Design the link that joins a winch's cord to the cords of four fingers and lets a helper unhook them by hand when they are slack. At the rear it takes a loop of 0.8 mm cord; at the front a 1.0 mm cord, which must run freely, and a 1.2 mm pull-out tail. The pull is 117 N at most, in line. The link travels 69 mm with the cord and may roll as it goes. At the end of its stroke it enters a passage 12 mm wide and 12.5 mm high, which drops to 8.8 mm high under a motor, and stops there against a 2 mm steel pin. It works indoors, close to skin, and ten are made a year.

One bent wire does the whole job: an S with an eye at each end, open enough to unhook. The eyes are 4.6 mm wide inside, and each mouth is about 2.2 mm, so the 1.2 mm tail still passes.

The load path runs round one side of each eye, 3.1 mm off the line of pull. That makes 117 × 3.1 = 363 N mm. In 1.6 mm wire the bending stress is 363 / 0.40 = 900 MPa, about a quarter more at the inside of the curve, and the direct pull adds about 60 MPa. Soft stainless wire would open up, so I use spring-hard 301.

The hook is 16.2 mm long and 7.8 mm wide, and therefore clears the passage at any roll, though with only 1.0 mm to spare under the motor, where the height is 8.8 mm. Both eyes lie in one plane, which suits a simple wire bender. A 0.6 mm straight in each eye lets it be closed in two strokes.

Both wire ends are rounded to 0.4 mm. Cut square, they would have sharp edges where fingers and cords pass at each unhooking.

The model, in CadQuery:

```python
"""S-hook."""

from itertools import pairwise
from math import asin, atan2, cos, hypot, pi, sin
import cadquery as cq

HOOK_WIRE, HOOK_R, HOOK_SPAN, HOOK_TIP = 1.6, 2.8, 9, (2, 2.6)
HOOK_FLAT = 0.6  # each eye is closed in two strokes with this flat between them
HOOK_END = 0.4  # rounds the wire's ends, which fingers and cords pass


def headings(path):
    """The direction, in radians, of each straight between two wheels (u, v, r): r > 0 turns left, r < 0 right, 0 is an end."""
    return [atan2(v1 - v0, u1 - u0) - asin((r1 - r0) / hypot(u1 - u0, v1 - v0)) for (u0, v0, r0), (u1, v1, r1) in pairwise(path)]


def rim(wheel, heading):
    """Where the wire's centreline, at that heading, touches a wheel."""
    u, v, r = wheel
    return u + r * sin(heading), v - r * cos(heading)


def turns(path):
    """The angle, in radians, by which the wire turns at each inner wheel; left is positive."""
    return [(b - a) % (2 * pi) if wheel[2] > 0 else -((a - b) % (2 * pi)) for wheel, (a, b) in zip(path[1:], pairwise(headings(path)))]


def trace(path):
    """Draws the straights and arcs of a path as one wire."""
    line = cq.Workplane("XY").moveTo(*path[0][:2])
    for wheel, way, turn in zip(path[1:], headings(path), turns(path)):
        line = line.lineTo(*rim(wheel, way)).threePointArc(rim(wheel, way + turn / 2), rim(wheel, way + turn))
    return line.lineTo(*path[-1][:2]).wire()


def hook_path():
    eye = [(HOOK_SPAN / 2, -HOOK_FLAT / 2, HOOK_R), (HOOK_SPAN / 2, HOOK_FLAT / 2, HOOK_R), (*HOOK_TIP, 0)]
    return [(-u, -v, -r) for u, v, r in reversed(eye)] + eye


HOOK_PATH = hook_path()

way = headings(HOOK_PATH)[0]
hook = (
    cq.Workplane(cq.Plane(origin=(*HOOK_PATH[0][:2], 0), xDir=(0, 0, 1), normal=(cos(way), sin(way), 0)))
    .circle(HOOK_WIRE / 2)
    .sweep(trace(HOOK_PATH))
    .faces("%PLANE")
    .edges()
    .fillet(HOOK_END)
)

result = hook
```
